- A five-way pin strip plugs into a seven-way socket on a circuit board. This pin takes the strip's end way and must let the plug in at one place only.
- Measure down from the strip's underside, along the pin's axis.
- The strip is 1.5 mm thick, and its empty way is 0.4 mm in diameter.
- The four live pins reach 2.0 mm down.
- Plugged in, the strip rests on the socket, which is 3.2 mm high and ends 0.4 mm beside this axis.
- Under the axis the board, 1.0 mm thick, has a 0.5 mm hole, then 2.0 mm of free depth.
- In a wrong place the pin meets the board's top, or the floor of a socket contact 2.3 mm deep, and the live pins must not touch the socket. One exception is harmless: turned round and overhanging the socket's far end, the plug goes in with this pin beyond the board's edge, but the three contacts at that end are dead.
- A finger may press with 10 N.
- Needed: 20 a year, for dry indoor use.

The length does the work. Standing on the board in a wrong place, the pin has to hold the strip higher than the socket plus the live pins: 3.2 + 2.0 = 5.2 mm. I add 0.2 mm, so it reaches 5.4 mm down and the live pins stop 0.2 mm short of the socket. With 1.5 mm inside the strip it is 6.9 mm long. In the right place its tip comes 1.2 mm out under the board, with 0.8 mm to spare.

It is a straight length of hard-drawn stainless steel wire, 0.4 mm thick. To keep room for glue, I ask the strip's designer to have the empty way drilled out from 0.4 to 0.45 mm. That leaves 0.025 mm all round in the strip's way, and 0.05 mm in the board's hole. Both ends are chamfered 0.1 mm, so that either can enter the strip and find the hole.

A hard push in a wrong place sets the steel and the thickness: if the tip slips, the wire buckles at π² × 239 N·mm² / (4 × 5.4²) = 20 N, twice the finger's 10 N. Brass wire of 0.35 mm would leave room for glue in the undrilled way, but it buckles at π² × 81 N·mm² / (4 × 5.4²) = 6.9 N. That is 3.1 N short, and the live pins could then reach the socket.

The model, in build123d:

```python
"""Key pin."""

from build123d import *

SOCKET_H = 3.2
PLUG_PIN_L = 2.0
PLUG_H = 1.5
KEY_L = SOCKET_H + PLUG_PIN_L + 0.2
KEY_D, PIN_CHAMFER = 0.4, 0.1  # stainless steel wire, stiff enough for a finger's push; the strip's way is drilled out to 0.45 for glue
ON_FLOOR = (Align.CENTER, Align.CENTER, Align.MIN)

with BuildPart() as part:
    with Locations((0, 0, -KEY_L)):
        Cylinder(KEY_D / 2, KEY_L + PLUG_H, align=ON_FLOOR)
    chamfer(part.edges().filter_by(GeomType.CIRCLE), PIN_CHAMFER)

result = part.part
```
